Where a robot's harness leaves the waist, it must be gripped by the turret, so that the twist spreads over the free length below.

Centre all positions on the turret's axis.
- Seat: a groove 66 across and 12 high, behind a 58 opening.
- Five round members pass through, given as x, y and diameter: a conduit at 0, −6, 28; leads at 6, 14, 10 and −6, 14, 10; leads at 16, 6, 6 and −16, 6, 6.
- The harness arrives finished, with plugs far larger than its leads.
- The turret turns 180° each way, and 600 of harness below takes the twist. The leads may not slip or chafe.
- Oil mist. A fitter must be able to take the part out by hand.
- Yearly number: 400.

Plugs that are already on the leads rule out any closed hole. Each hole therefore has a 0.5 mm slit from its centre to the rim, and the piece is opened round the harness and then squeezed into its groove.

It has to be soft enough to fold through a 58 opening, and to stand oil, so it is nitrile rubber. A plain profile 12 mm thick fills the groove's height, and can be cut from sheet by water jet without a mould.

Grip comes from two small interferences. The disc is 66.6 across in a 66 groove, which draws the slits nearly shut, and each hole is 0.4 mm under its lead. The groove holds the rim 4 mm deep all round.

The slits run outward from the axis, so none crosses another hole. The thinnest rubber, between the conduit and the 10 mm leads, is a little over 2 mm.

The part in build123d (millimetres):

```python
"""Cable grommet. It is slit to go over the finished harness, and clamps it to the turret. The turret's twist spreads from here over the free harness below."""

import math
from build123d import *

GROMMET_D = 66
GROMMET_T = 12
GROMMET_GRIP = 0.4
GROMMET_SLIT = 0.5
CONDUIT_AT, CONDUIT_D = (0, -6), 28
TUBE_LEADS = [(*CONDUIT_AT, CONDUIT_D), (6, 14, 10), (16, 6, 6), (-6, 14, 10), (-16, 6, 6)]  # x, y, diameter: the conduit, then the power and encoder leads of two motors


def grommet_outline():
    with BuildSketch() as grommet:
        Circle(GROMMET_D / 2 + 0.3)
        for x, y, d in TUBE_LEADS:
            with Locations(Pos(x, y) * Rot(0, 0, math.degrees(math.atan2(y, x)))):
                Circle((d - GROMMET_GRIP) / 2, mode=Mode.SUBTRACT)
                Rectangle(GROMMET_D, GROMMET_SLIT, align=(Align.MIN, Align.CENTER), mode=Mode.SUBTRACT)
    return grommet.sketch


with BuildPart() as grommet:
    extrude(grommet_outline(), amount=GROMMET_T)

result = grommet.part
```
